Please design the plate that closes the top of a wall lamp's housing and holds the upper pivot bush. Measure from the wall, on the housing's centre line.

- The steel shell round it is D-shaped inside: sides 46 mm either side of centre from 1 to 12.5 mm out, then a half round of 46 mm radius. The plate's top is flush with the shell's rim.
- The bush's axis is 39 mm out. Its seat measures 19.07 mm, 6.5 mm long under a 22 mm flange that lies on the plate. A thrust shim bears on the bush's lower end, so that end must stand proud.
- A steel rail, 84 × 4 mm in plan, hangs from the underside, 10 to 14 mm out.
- The wall bracket reaches to 5 mm below the rim.

The bush pulls away from the wall with up to 160 N and is pushed up with about 45 N. Dry rooms, 300 a year.

The plate has to hold a press fit and be joined to both shell and rail, so I use S355 steel, laser cut and TIG welded.

It is 4 mm thick. That gives the bush 4 mm of seat, leaves its lower end 2.5 mm proud for the shim, and clears the bracket by 1 mm. The 160 N on 19 × 4 mm of seat is only 2 MPa, so strength does not set the thickness.

The outline follows the shell with a 0.1 mm gap, small enough to weld and still drop in. The top seam is ground flush. The hole is cut small and reamed to 19 mm, because a laser edge is too rough for a bearing seat. The bush then presses in with 0.07 mm of interference, which also holds it against the upward push. The plate is powder coated with the shell, and the seat is masked.

The model, in CadQuery:

```python
"""Top plate."""

import cadquery as cq

HOUSING_DEPTH = 60
SHELL_T = 1.5
HOUSING_W, WALL_GAP = 95, 1  # the back edges of shell and plate stand clear of the wall
NOSE_X = HOUSING_DEPTH - HOUSING_W / 2
AXIS_X = 39
PLATE_T, WELD_GAP = 4, 0.1
BUSH_D = 19
PLATE_INSET = SHELL_T + WELD_GAP


def d_plan(inset, back=WALL_GAP):
    """The housing's D-shaped plan."""
    r = HOUSING_W / 2 - inset
    return (
        cq.Workplane("XY")
        .moveTo(NOSE_X, r)
        .lineTo(back, r)
        .lineTo(back, -r)
        .lineTo(NOSE_X, -r)
        .threePointArc((NOSE_X + r, 0), (NOSE_X, r))
        .close()
    )


result = (
    d_plan(PLATE_INSET)
    .extrude(PLATE_T)
    .cut(cq.Workplane("XY").center(AXIS_X, 0).circle(BUSH_D / 2).extrude(PLATE_T))
)
```
